- Job: chassis plate of a small two-wheel robot car. Everything else stands on it or hangs from it.
- Datum: x forward from the wheel axle, y left, in mm. All fixings are M3.
- Upper-deck posts: (1, 0), (−103, ±42).
- Motor mounts below: x −24.5 and −16.5, at y ±25.
- Caster: 30 x 24 rectangle centred on (−107.5, 0).
- Sensor-head posts: (46, −14), (74, 14).
- Motor driver: (−34.5, 22.5), (−83.5, −22.5).
- Motor leads rise at (−93, ±27).
- Wheels: 68 diameter, inner faces at y ±51, axle 11.75 below the plate.
- Room: x −135 to 95, y ±95.
- Load: 20 N upward at one wheel, 39 outboard of its mount's screws.
- Users add modules with 3 mm screws.
- Indoor use; 4,000 a year.

Everything bolts to one flat plate, so a laser-cut sheet does the job and 4,000 a year need no mould. I use 4 mm acrylic. The wheel load twists the plate at a mount with 20 x 39 = 780 N mm. If 30 mm of width, less two screw holes, carries that, the stress is about 13 MPa, well below acrylic's strength of around 60 MPa.

The plate is 206 mm long. It narrows to 92.5 mm some 30 mm ahead of the axle and widens to 102 mm at the tail, which leaves at least 2.6 mm to the tyres. In front of the wheels it spreads to 129 mm. These wings stand before the inner half of each tyre and give room for modules.

All screw holes are 3.4 mm, the medium clearance for M3, and 24 of them are spare. There is also one 17.5 mm opening behind the head.

The model, in OpenSCAD:

```openscad
// Lower plate.

$fn = 96;
eps = 0.01;

PLATE_HOLE = 3.4;  // ISO 273 medium for M3
BOLT_X = 20.5;
MOUNT_Y = 25;
MOUNT_SCREW_PITCH = 8;
LOWER_T = 4;
NOSE_X = 79;
TAIL_X = -127;
NOSE_R = 130;
WING_R = 32;
WING_CENTRE_Y = 33;
WING_TIP_X = 46.5;
WAIST_X = 38;
WAIST_Y = 46;
WAIST_R = 12;
TAIL_Y = 51.5;
TAIL_R = 11;
CABLE_HOLE = [23, -8.5];
CABLE_HOLE_D = 17.5;
LEAD_HOLE = [-93, 27];
SPARE_PAIRS = [[34, 28.5], [46, 40], [59.5, 39.5], [46, 8], [70, 4.5], [74.5, 8], [-86.5, 42], [-93.5, 37], [-101.5, 27], [-114, 20]];
SPARE_SINGLES = [[-19.5, -7], [-3, -16], [-46, 26.5], [-52, -31]];
LONG_POSTS = [[1, 0], [-103, 42], [-103, -42]];
CASTER_X = -107.5;
CASTER_PITCH = [30, 24];
PAN_X = 60;
BASE_HOLE_PITCH = 28;
DRIVER_X = -59;
DRIVER_HOLES = [49, 45];
MOUNT_SCREWS = [for (b = [-1, 1], a = [-1, 1]) [-BOLT_X + a * MOUNT_SCREW_PITCH / 2, b * MOUNT_Y]];
CASTER_POSTS = [for (a = [-1, 1], b = [-1, 1]) [CASTER_X + a * CASTER_PITCH[0] / 2, b * CASTER_PITCH[1] / 2]];
HEAD_POSTS = [for (a = [-1, 1]) [PAN_X + a * BASE_HOLE_PITCH / 2, a * BASE_HOLE_PITCH / 2]];
DRIVER_SCREWS = [for (a = [-1, 1]) [DRIVER_X + a * DRIVER_HOLES[0] / 2, a * DRIVER_HOLES[1] / 2]];

ARC_STEPS = 32;

function polar(radius, degrees) = radius * [cos(degrees), sin(degrees)];
function unit(v) = v / norm(v);

// Arc of radius r that rounds the corner p between its neighbours a and b
function fillet(a, p, b, r) =
    let (
        u = unit(a - p),
        v = unit(b - p),
        half = acos(u * v) / 2,
        centre = p + unit(u + v) * r / sin(half),
        first = p + u * r / tan(half) - centre,
        start = atan2(first.y, first.x),
        sweep = sign(cross(v, u)) * (180 - 2 * half)
    )
    [for (i = [0:ARC_STEPS]) centre + polar(r, start + sweep * i / ARC_STEPS)];

nose_centre = [NOSE_X - NOSE_R, 0];
bearing = asin(WING_CENTRE_Y / (NOSE_R - WING_R));
wing_centre = nose_centre + polar(NOSE_R - WING_R, bearing);
tip_bearing = acos((WING_TIP_X - wing_centre.x) / WING_R);
tip = wing_centre + polar(WING_R, tip_bearing);
waist = [WAIST_X, WAIST_Y];
tail = [TAIL_X, TAIL_Y];

// One side of the outline, from the nose to the tail
side_points = concat(
    [for (i = [0:ARC_STEPS - 1]) nose_centre + polar(NOSE_R, bearing * i / ARC_STEPS)],
    [for (i = [0:ARC_STEPS - 1]) wing_centre + polar(WING_R, bearing + (tip_bearing - bearing) * i / ARC_STEPS)],
    [tip],
    fillet(tip, waist, tail, WAIST_R),
    fillet(waist, tail, [TAIL_X, 0], TAIL_R)
);

module outline() {
    polygon(concat(
        side_points,
        [for (i = [len(side_points) - 1:-1:1]) [side_points[i].x, -side_points[i].y]]
    ));
}

module holes(points, d) {
    for (p = points)
        translate([p.x, p.y, -eps])
            cylinder(d = d, h = LOWER_T + 2 * eps);
}

difference() {
    linear_extrude(LOWER_T) outline();
    holes(concat(LONG_POSTS, MOUNT_SCREWS, CASTER_POSTS, HEAD_POSTS, DRIVER_SCREWS), PLATE_HOLE);
    // for the motor leads and for further modules
    holes(SPARE_SINGLES, PLATE_HOLE);
    holes([for (p = concat([LEAD_HOLE], SPARE_PAIRS), side = [-1, 1]) [p.x, side * p.y]], PLATE_HOLE);
    holes([CABLE_HOLE], CABLE_HOLE_D);
}
```
